Turning a knob on a mower raises its cutter through a pair of gears and a lead screw. This is the small gear on the screw. Dimensions are in mm from the underside of its teeth, on the screw's axis.

- The large gear is acetal: 72 teeth, module 1.5, 20°, 7 wide at the same level, at a centre distance of 67.8.
- The screw must turn four times as fast as the knob.
- Shaft end: 6 diameter with two flats 5 apart, from −2.5 to 3.8, with an M3 thread in its end.
- With the flats along the line of centres, a tooth gap must face the large gear.
- It is pushed on from above, with the large gear already in place.
- A washer and screw head, 2.9 high together, should not stand above the teeth.
- Worst torque: 0.5 N m, by hand.
- Light grease; 20,000 a year.

Four to one against 72 teeth gives 18 teeth. PA6 runs well against acetal, better than acetal on itself, and the teeth come finished from the mould.

The tooth force is 0.5 N m / 13.5 mm = 37 N. Even on the 5.3 mm of full tooth width, that bends the teeth with only about 15 MPa. The flats work harder, at roughly 22 MPa on average, so the hub grips them over their whole length of 6.3 mm.

The lower ends of the teeth are bevelled over 1.7 mm, so they find their way into the large gear as the pinion is pushed down. The hub reaches 2.5 mm below the teeth, to where the flats begin. Its top lies 3 mm below the upper tooth face, and the washer and screw head sit in that recess. A ring-shaped hollow round the hub leaves walls of about 2.4 mm, which keeps the teeth from sinking as they cool.

The model, in CadQuery:

```python
"""Pinion."""

import math
import cadquery as cq

LIFT = 20
SLEEVE_Z = (126, 152)
SPARE, END_PLAY = 1, 0.5  # beyond each end of the lift; along the lead screw
BRIDGE_Z, BRIDGE_T = SLEEVE_Z[1] + LIFT + SPARE, 2
MODULE = 1.5
PINION_TEETH = 18
GEAR_Z = 178
GEAR_W = 7
PINION_HUB = (BRIDGE_Z + BRIDGE_T + END_PLAY, GEAR_Z + 4)


def mix(a, b, share):
    return a + (b - a) * share


def lean(length, degrees):
    return abs(length) * math.tan(math.radians(degrees))


def turned(profile):
    """A section (r, z), revolved about z."""
    return cq.Workplane("XZ").polyline(profile).close().revolve(360, (0, 0), (0, 1))


def peg(d, z0, z1, draft=0):
    """A round of diameter d at z0, narrowed by the draft towards z1."""
    return turned([(0, z0), (d / 2, z0), (d / 2 - lean(z1 - z0, draft), z1), (0, z1)])


def flatted(d, flats, z0, z1):
    slab = cq.Workplane("XY", origin=(0, 0, z0)).box(2 * d, flats, z1 - z0, centered=(True, True, False))
    return peg(d, z0, z1).intersect(slab)


def toothed(teeth, start):
    """An involute spur gear of 20 degrees, with 0.15 of backlash."""
    pitch = MODULE * teeth / 2
    base, root, tip = pitch * math.cos(math.radians(20)), pitch - 1.25 * MODULE, pitch + MODULE

    def roll(r):
        angle = math.acos(min(base / r, 1))
        return math.tan(angle) - angle

    def point(r, k, side):
        angle = math.radians(start + k * 360 / teeth) + side * (math.pi / 2 / teeth - 0.075 / pitch + roll(pitch) - roll(r))
        return r * math.cos(angle), r * math.sin(angle)

    radii = [mix(root, tip, k / 5) for k in range(6)]
    profile = cq.Workplane("XY").moveTo(*point(root, 0, -1))
    for k in range(teeth):
        profile = (
            profile.spline([point(r, k, -1) for r in radii[1:]], includeCurrent=True)
            .lineTo(*point(tip, k, 1))
            .spline([point(r, k, 1) for r in radii[-2::-1]], includeCurrent=True)
        )
        if k < teeth - 1:
            profile = profile.lineTo(*point(root, k + 1, -1))
    return profile.close().extrude(GEAR_W)


foot, top = (z - GEAR_Z for z in PINION_HUB)
tip = MODULE * (PINION_TEETH / 2 + 1)
pinion = (
    toothed(PINION_TEETH, 180 / PINION_TEETH)
    .cut(turned([(tip - 1.7, 0), (tip + 1, 0), (tip + 1, 2.7)]))  # leads the teeth into mesh
    .union(peg(11, 0, foot, 1))
    .cut(turned([(5.5, 2.5), (9.2, 2.5), (9.3, GEAR_W), (0, GEAR_W), (0, top), (5.4, top)]))
    .cut(flatted(6.15, 5.15, foot, top))
)

result = pinion
```
